At the end of a distillation, air has to be let back into the evacuated glass. We want to do this with the cap on the condenser's end neck: closed it seals down to 10 mbar, and one turn back lets air in while the cap stays safely on.

The neck has a GL18 thread, 18 mm across with 3 mm pitch, 13 mm long from the rim. The bore is 11 mm. Below the thread the neck is 15 mm across, and the condenser's end begins 32 mm below the rim. A liner of PTFE-faced silicone, 18.1 mm across and 2 mm thick, stays in the cap and seals on the rim when squeezed by 0.3 mm.

Closing takes about 300 N mm by hand, perhaps in a wet glove. The cap meets solvents and may be autoclaved at 121 °C. Volume is 3,000 a year.

Closing and venting can share one thread if the air's way in is placed by the pitch. A side hole, 1.5 mm wide, sits 1.2 mm below the glass rim when the cap is shut, with the liner sealing above it. One turn lifts everything by 3 mm. The hole is then 1.8 mm above the rim and just under the liner, so air flows straight in. The skirt reaches 12 mm down the neck, which leaves three turns engaged while venting.

The upper part is the grip, 27 mm across with 12 flutes: 300 / 13.5 = 22 N at the fingers. Solid, it would be a thick plug that sinks as it cools. Four pockets from the top leave a cross of ribs, and a floor 2.8 mm thick over the liner.

Polypropylene withstands the solvents and 121 °C. The cap is injection moulded on an unscrewing core, and a side pin in the mould forms the vent hole, which saves drilling.

The model, in build123d:

```python
"""Vent cap."""

from math import cos, radians, sin, tan
from build123d import *

CUT = Mode.SUBTRACT


def polar(r, angle):
    return r * cos(radians(angle)), r * sin(radians(angle))


GL18 = (18, 3)
VENT_D, VENT_Z = 1.5, -1.2  # one turn lifts the vent cap's hole over the glass rim
GASKET = 1.7


def outline(points):
    """A face through (x, y); (x, y, R) rounds that corner; (x, y, xm, ym) is reached by an arc through (xm, ym)."""
    edges = [Edge.make_three_point_arc(a[:2], b[2:4], b[:2]) if len(b) > 3 else Edge.make_line(a[:2], b[:2]) for a, b in zip(points, points[1:] + points[:1])]
    face = Face(Wire(edges))
    for p in points:
        if len(p) % 2:
            face = face.fillet_2d(p[-1], [face.vertices().sort_by_distance((*p[:2], 0))[0]])
    return face if face.normal_at().Z > 0 else -face


def inset(points, by):
    return Face(outline(points).outer_wire().offset_2d(-by, Kind.INTERSECTION)) if by else outline(points)


def prism(points, z0, z1, draft=0, mode=Mode.ADD, plane=Plane.XY, less=0):
    """An extrusion that narrows from z0 to z1 by its draft."""
    face, way = plane.offset(z0) * inset(points, less), plane.z_dir * (z1 - z0)
    face = face if face.normal_at().dot(way) > 0 else -face
    add(Solid.extrude_taper(face, way, draft) if draft else Solid.extrude(face, way), mode=mode)


def revolved(profile, mode=Mode.ADD):
    add(Solid.revolve(Plane.XZ * outline(profile), 360, Axis.Z), mode=mode)


def turned(side, mode=Mode.ADD):
    """All that lies between a side profile (r, z) and the axis."""
    revolved([(0, side[0][1]), *side] + [(0, side[-1][1])] * (side[-1][0] > 0), mode)


def post(d, z0, z1, draft=0, mode=Mode.ADD, at=((0, 0),)):
    with Locations(*at):
        turned([(d / 2, z0), (d / 2 - abs(z1 - z0) * tan(radians(draft)), z1)], mode)


def holes(d, z0, z1, at=((0, 0),)):
    post(d, z0, z1, 0, CUT, at)


def fluted(d, z0, z1, count, depth, share=0.6):
    """A grip with round flutes over that share of its rim, narrowing toward z1."""
    rims = []
    for r, z in ((d / 2, z0), (d / 2 - abs(z1 - z0) * tan(radians(1.5)), z1)):
        step, points = 360 / count, []
        for k in range(count):
            points += [(*polar(r, (k + share / 2) * step), *polar(r - depth, k * step)), (*polar(r, (k + 1 - share / 2) * step), *polar(r, (k + 0.5) * step))]
        rims.append(Pos(0, 0, z) * Rot(0, 0, step / 2) * outline(points).outer_wire())
    add(Solid.make_loft(rims, ruled=True))


with BuildPart() as cap:
    fluted(27, 1, 15, 12, 0.7, 0.35)
    fluted(25, 1, -12, 12, 0.6, 0.35)
    holes(GL18[0], -12, GASKET)
    with PolarLocations(0, 4):
        prism([(0.8, 0.8), (10.5, 0.8), (0.8, 10.5, *polar(10.5, 45))], 15, 4.5, 2, CUT)
    holes(VENT_D, 0, 14, [Pos(0, 0, VENT_Z) * Rot(90, 0, 0)])

result = cap.part
```
